- Joins the two columns of a leaning davit tower low down, so that they lean together when one hoist rope is slack.
- The columns' inner faces are 1,530 mm apart, flat and parallel.
- Torque between the columns: up to 30 kN·m. The jib head is about 2.7 m above this member, so twist shows there.
- A thin upright web stands behind it and joins its flank. From the web's face, the columns' front edge is 267 mm away at the member's mid-height. It slopes at 50° from level and comes nearer lower down. The whole end must land on the column.
- Open deck, salt spray.
- 4 a year.

Torsion wants a closed section, and a round tube uses its wall evenly. The largest tube that touches the web and still lands wholly on the sloping column is about 231 mm, so I take 228.6 mm stock. It ends under 3 mm inside the edge, which makes the weld there a tight one.

With a 12.7 mm wall, 30 kN·m gives a shear stress of 34 MPa (30e6 / 881,000 mm³). Strength would allow less. Stiffness decides: the tube twists 0.33° over its length, which is about 15 mm at the jib head. Half the wall would roughly double that.

The material is S355, for welding to the columns. The tube is sawn square at 1,530 mm and has no other work on it, since both ends meet flat plates.

The model, in CadQuery:

```python
"""Torque tube."""

import cadquery as cq

T13 = 12.7
ARM_X = 850  # rams, columns and jib legs all lie in these two planes
COLUMN_W = 170
TORQUE_TUBE_D = 228.6

COLUMN_X = ARM_X - COLUMN_W / 2  # inner face of a column

result = (
    cq.Workplane("YZ")
    .circle(TORQUE_TUBE_D / 2)
    .circle(TORQUE_TUBE_D / 2 - T13)
    .extrude(COLUMN_X, both=True)
)
```
